Inside a sealed pod, this rack carries the right-hand edges of 25 wafers, radius 150 and 3.2 kg in all. Sizes in mm from the wafers' axis; z from the pod's underside.
- Wafers at z 43, pitch 10 ± 0.1. A robot brings them from +y and needs 1.5 all round. Keep clear inside x 125 and inside radius 139.
- The door pushes each wafer towards -y with up to 1.4 N; this rack takes half the reaction.
- Edge contact only; charge drains to screws from below.
- Floor: inner face z 25.5 - 0.0105y, holes 6.4 at (151, 60), (135, -72), each sealed by an O-ring 6 x 1.5.
- Side wall: inner face x 162.5 + 0.0105y.
- Roof: inner face z 298.5 + 0.0105y; two ribs at x 134 and 140, behind y -85, 4.2 apart at their front, from z 289; another rib's outer face at x 151.2, up to y 62, from z 291.
- It enters through the pod's front.
- 30,000 a year; washing at 60 °C.

Wafers slide on and off these shelves for years, so wear and charge decide the material: dissipative PEEK, injection moulded with one slide.

Shelf tops fall inward at 1.5°, and a wafer rests on its rim. The tips stop at x 125.5. The backstop is a land at radius 150.2, 29° behind the axis. A ramp above it opens past the slot's radius of 151.5, which gives the robot its 1.5 mm.

25 wafers at 1.4 N press on the lands with 25 x 1.4 / (2 sin 29°) = 36 N. A deep rib, 3 mm thick, passes the sideways part, 36 cos 29° = 31.5 N, to the side wall, from which it stands 0.15 mm off. The rearward part, 25 x 1.4 / 2 = 17.5 N, goes through the screwed feet to the floor.

Two dowels, 2 mm long, drop into the floor. The rear one has 0.15 mm of play and locates; the front one has 0.5 mm. A finger enters between the twin roof ribs, and the front corner stands behind the third. The screw holes are blind.

The model, in build123d:

```python
"""Right wafer support."""

import math
from functools import cache
from build123d import *

CUT, KEEP = Mode.SUBTRACT, Mode.INTERSECT
DRAFT = 1
SLOPE = math.tan(math.radians(0.6))  # draft of the shell's deep core
DATUM = -1  # the load port's plane, 1 below the pod's underside, which is z = 0
WAFER_R, SLOTS, PITCH, FIRST_WAFER = 150, 25, 10, DATUM + 44
LEVELS = [FIRST_WAFER + PITCH * k for k in range(SLOTS)]
DOOR_Z = DATUM + 166.5
PILOT_D = 2.9
BOSS_D = 9
WALL = 3.5
HALF_W = 166
FLOOR = 22
ROOF = 302
RIB_T = 2.4
FORK_X, FORK_Z = 137, 289
SLOT_R, SUPPORT_T, SHELF_TIP, SUPPORT_FRONT, SUPPORT_REAR = 151.5, 3, 125.5, 74, -80
SUPPORT_MID, SUPPORT_LOW = SLOT_R + SUPPORT_T / 2, FLOOR + 7
RIB_GAP = 0.15  # from its ribs to the side wall
SHELF_R = 140  # the shelves are cut back to clear the robot's blade
BACKSTOP, BACKSTOP_R = 29, WAFER_R + 0.2  # degrees behind the wafers' axis, and the radius of its lands
FEET, FOOT_D, DOWEL_HOLE, DOWEL_L = [(151, 60, 0.5), (135, -72, 0.15)], 12.6, 6.4, 2
RING_BORE = 6
RING_ROOM = 1.15


def floor_at(y):
    return FLOOR - SLOPE * y


def side_at(y):
    return HALF_W + SLOPE * y


def outline(points, plane=Plane.XY):
    """A sketch through the points; a third number rounds that corner."""
    clockwise = sum(a[0] * b[1] - a[1] * b[0] for a, b in zip(points, points[1:] + points[:1])) < 0
    with BuildSketch(plane) as sketch:
        Polygon(*[p[:2] for p in (points[::-1] if clockwise else points)], align=None)
        for p in points:
            if len(p) == 3:
                fillet(sketch.vertices().sort_by_distance((*p[:2], 0))[0], p[2])
    return sketch.sketch


def both_sides(half):
    """Closes the +X half of an outline by its mirror image."""
    return half + [(-p[0], *p[1:]) for p in reversed(half)]


def turned(profile):
    """A solid of revolution about Z from (radius, z) points."""
    with BuildPart() as part:
        revolve(outline(profile, Plane.XZ), Axis.Z)
    return part.part


def peg(d, root, end, draft=DRAFT):
    """A round boss or cored hole, d across at its root."""
    return turned([(0, root), (d / 2, root), (d / 2 - abs(end - root) * math.tan(math.radians(draft)), end), (0, end)])


def pilot(mouth, floor):
    """The cored hole for a thread-forming screw."""
    return peg(PILOT_D, mouth, floor, 0.5)


def drafted(plan, root, end, draft=DRAFT, blend=0):
    """A sketch drawn up or down from z = root, narrowing toward z = end, where blend rounds its edge."""
    with BuildPart() as part:
        extrude(plan, abs(end - root), taper=draft)
        if blend:
            fillet(part.edges().group_by(Axis.Z)[-1], blend)
    return Pos(Z=root) * (part.part if end > root else part.part.mirror(Plane.XY))


def pad(x, y, w, h, root, end, draft=DRAFT):
    """A drafted block or pocket about (x, y), w by h at its root."""
    return Pos(x, y) * drafted(outline(both_sides([(w / 2, -h / 2), (w / 2, h / 2)])), root, end, draft)


def support_plan(r):
    """All that lies within r of the wafers' way in, on the +X side."""
    with BuildSketch() as sketch:
        with BuildLine():
            Polyline((0, -r), (0, 100), (r, 100), (r, 0))
            RadiusArc((r, 0), (0, -r), r)
        make_face()
    return sketch.sketch


def on_floor(x, y):
    """The floor's inner face at that place."""
    return Plane((x, y, floor_at(y) + WALL), x_dir=(1, 0, 0), z_dir=(0, SLOPE, 1))


def support_foot(x, y, play):
    """A screw boss on a sole. Its dowel stands in the floor's hole, and the O-ring is stretched over the dowel's root."""
    root, tip, sole = RING_BORE / 2 + 0.15, (DOWEL_HOLE - play) / 2, on_floor(x, y)
    with BuildPart() as part:
        with Locations((x, y)):
            add([peg(FOOT_D, SUPPORT_LOW, FLOOR), peg(BOSS_D, FLOOR, FIRST_WAFER - 2, 0)])
        split(bisect_by=sole)
        add(sole * turned([(root, -1), (root + 2, -1), (root + 2, RING_ROOM), (root, RING_ROOM)]), mode=CUT)
        add(Pos(sole.origin) * turned([(0, 1), (tip, 1), (tip, 0.4 - DOWEL_L), (tip - 0.4, -DOWEL_L), (0, -DOWEL_L)]))
    return part.part


@cache
def make_right_support():
    """It goes in raised by the length of its dowels, and drops onto them."""
    back, low, high = SLOT_R + SUPPORT_T, SUPPORT_LOW, FORK_Z - 1
    with BuildPart() as shelf:
        # The top falls inward at 1.5 degrees: a wafer lies on its very edge
        fall = math.tan(math.radians(1.5))
        revolve(outline([(SHELF_R, (SHELF_R - WAFER_R) * fall), (175, (175 - WAFER_R) * fall), (175, -3.6), (SHELF_R, -2.4)], Plane.XZ), Axis.Z)
        # Backstop: a land as high as the wafer, under a ramp that leaves the slot's full width to the robot
        with PolarLocations(BACKSTOP_R + 4, 1, -BACKSTOP):
            add(turned([(0, -1), (4, -1), (4, 0.9), (2.4, 3.5), (0, 3.5)]))
        plan = [(SHELF_TIP, SUPPORT_REAR + 0.5), (back, SUPPORT_REAR - 8), (back, SUPPORT_FRONT - 1), (SHELF_TIP, SUPPORT_FRONT - 4, 5)]
        extrude(outline(plan), 5, both=True, mode=KEEP)
        extrude(support_plan(SUPPORT_MID), 5, both=True, mode=KEEP)
    with BuildPart() as part:
        extrude(support_plan(back), FORK_Z + 7.5)
        extrude(support_plan(SLOT_R), ROOF, mode=CUT)
        with Locations(*[(0, 0, z) for z in LEVELS]):
            add(shelf.part)
        # The front corner stands up behind the shell's keeper rib
        side = [(SUPPORT_REAR, low), (SUPPORT_FRONT, low), (SUPPORT_FRONT, ROOF), (54, ROOF), (40, high), (-77.6, high), (SUPPORT_REAR, high - 2)]
        extrude(outline(side, Plane.YZ), 200, mode=KEEP)
        # A deep rib carries the backstops' thrust to the side wall
        add(Plane.YZ * pad(-76, (low + 5 + FORK_Z) / 2, SUPPORT_T, FORK_Z - low - 6, 132.8, side_at(-76) - WALL - RIB_GAP, 0.6))
        # Finger for the shell's twin ribs, ribs against the side wall, feet for the grounding screws
        extrude(outline([(FORK_X - 2.2, -69.5), (FORK_X + 2.2, -63.6), (FORK_X + 1.8, -100), (FORK_X - 1.8, -100)], Plane.XY.offset(high)), 7)
        add([Plane.YZ * pad(y, DOOR_Z, RIB_T, 240, SUPPORT_MID, side_at(y) - WALL - RIB_GAP) for y in (10, 68)])
        add([support_foot(*foot) for foot in FEET])
        add([Pos(x, y) * pilot(FLOOR, FIRST_WAFER - 4) for x, y, _ in FEET], mode=CUT)
    return part.part


result = make_right_support()
```
